The sliding sleeve of a bottle-top pump needs a guide at its lower end, so that it runs straight on the fixed guard over 85 mm and can also be swivelled. Heights are from the sleeve's foot. The sleeve is 39 mm across with a flat scale face 18.5 mm wide, 21 mm from the axis; its bore is 34.4 mm, with a groove 35.3 mm across from 2.95 to 4.0 mm up. Behind the scale a channel 14.4 mm wide lets a stop come down to 6.6 mm. The guard has four upright ribs, 1.2 mm wide, on a 28 mm circle, and a fixed ring lies 5 mm below the foot when the pump is closed. Inside that ring the guard's shoulder, 37 mm across, stands higher, up to 3 mm below the foot. Sideways pushes from the hand load the guide, as does the sleeve's lean when 30 N pulls it against a stop about 15 mm off the axis; reagent splashes are normal. 20,000 a year are wanted.

Sliding contact with brief side loads suits moulded PP, and its spring lets the ring snap into the sleeve without fasteners.

The bore is 28.4 mm at the bottom, 0.2 mm a side clear of the ribs, and widens by 0.3 mm toward the top for draft. It guides over 6.5 mm of height.

Three barbs, each 6 mm wide, reach 35.1 mm across and catch about 0.35 mm behind the sleeve's bore. One sits opposite the scale and the others 60° to either side of it, so none falls in the stop's channel. A window through the floor under each barb lets the mould form its underside without a slide.

The ring ends 5 mm up, 1.6 mm short of the stop's lowest place. Below, a 1.5 mm floor with a low rim follows the sleeve's outline, flat face included. It leaves 3.5 mm to the fixed ring, but only 1.5 mm to the guard's shoulder, so the floor can't grow much thicker.

The part in FreeCAD (millimetres):

```python
"""Foot ring."""

import math

import FreeCAD as App
import Part
from FreeCAD import Vector

PLAY = 0.2  # a side, between moulded pieces
GUIDE_R = 14
SLEEVE_R = 19.5
FACE_Y = 21
FACE_W = 18.5
FOOT_T, FOOT_H, FOOT_RIM = 1.5, 3, 1.2
FOOT_BUSH, BARB_W, FOOT_BEAD, FOOT_GROOVE = 15.9, 6, 3, 17.65

ORIGIN, Z_AXIS = Vector(0, 0, 0), Vector(0, 0, 1)


def polygon(points):
    """A flat face inside the closed polygon through points."""
    return Part.Face(Part.makePolygon(points + points[:1]))


def turned(*points):
    """A solid of revolution about Z, from (radius, height) points."""
    return polygon([Vector(r, 0, z) for r, z in points]).revolve(ORIGIN, Z_AXIS, 360)


def three_around(shape, radius):
    """Three copies of shape, spaced evenly at radius about Z, the first on +Y."""
    moved = shape.translated(Vector(radius, 0, 0))
    return Part.makeCompound([moved.rotated(ORIGIN, Z_AXIS, a) for a in (90, 210, 330)])


def sleeve(grow, z):
    """The barrel with its raised scale face, FOOT_H high from z."""
    w = FACE_W / 2 + grow
    face = polygon([
        Vector(-w, -FACE_Y - grow, z),
        Vector(w, -FACE_Y - grow, z),
        Vector(w + 1, -15, z),
        Vector(-w - 1, -15, z),
    ]).extrude(Vector(0, 0, FOOT_H))
    corners = [
        e for e in face.Edges
        if e.BoundBox.ZLength > FOOT_H / 2 and e.BoundBox.YMax < -20
    ]
    face = face.makeFillet(0.4 + grow / 2, corners)
    # the barrel's seam lies inside the raised face
    barrel = Part.makeCylinder(SLEEVE_R + grow, FOOT_H, Vector(0, 0, z))
    barrel = barrel.rotated(ORIGIN, Z_AXIS, -90)
    return barrel.fuse(face).removeSplitter()


def barb_windows():
    """Openings in the foot ring, through which the mould forms the undersides of its barbs."""
    depth = FOOT_BEAD + FOOT_T
    draft = 2 * depth * math.tan(math.radians(3))
    sections = []
    for grow, z in ((0, FOOT_BEAD), (draft, -FOOT_T)):
        x, y = (2.4 + grow) / 2, (BARB_W + grow) / 2
        sections.append(Part.makePolygon([
            Vector(-x, -y, z),
            Vector(x, -y, z),
            Vector(x, y, z),
            Vector(-x, y, z),
            Vector(-x, -y, z),
        ]))
    window = Part.makeLoft(sections, True)
    return three_around(window, FOOT_BUSH + 0.6).cut(
        turned((0, -FOOT_T), (FOOT_BUSH - 0.25, -FOOT_T), (FOOT_BUSH - 0.1, FOOT_BEAD), (0, FOOT_BEAD))
    )


bore, top, barb = GUIDE_R + PLAY, FOOT_BEAD + 2, FOOT_GROOVE - 0.1

# three barbs
block = Part.makeBox(6, BARB_W, 3 * top, Vector(-3, -BARB_W / 2, -1.5 * top))
barbs = turned(
    (FOOT_BUSH - 0.5, FOOT_BEAD),
    (barb, FOOT_BEAD),
    (barb, FOOT_BEAD + 0.5),
    (barb - 0.8, top),
    (FOOT_BUSH - 0.5, top),
).common(three_around(block, barb))

plate = sleeve(FOOT_RIM, -FOOT_T)
underside = min(plate.Faces, key=lambda f: f.CenterOfMass.z)
plate = plate.makeChamfer(0.4, underside.Edges).cut(sleeve(0.1, 0))

# the bush's seam lies behind a barb and its window
bush = turned((0, 0), (FOOT_BUSH, 0), (FOOT_BUSH - 0.1, top), (0, top))
bush = bush.rotated(ORIGIN, Z_AXIS, 90)

result = (
    plate
    .fuse(bush)
    .fuse(barbs)
    .cut(turned((0, -FOOT_T), (bore, -FOOT_T), (bore + 0.15, top), (0, top)))
    .cut(barb_windows())
    .removeSplitter()
)
Part.show(result)
```
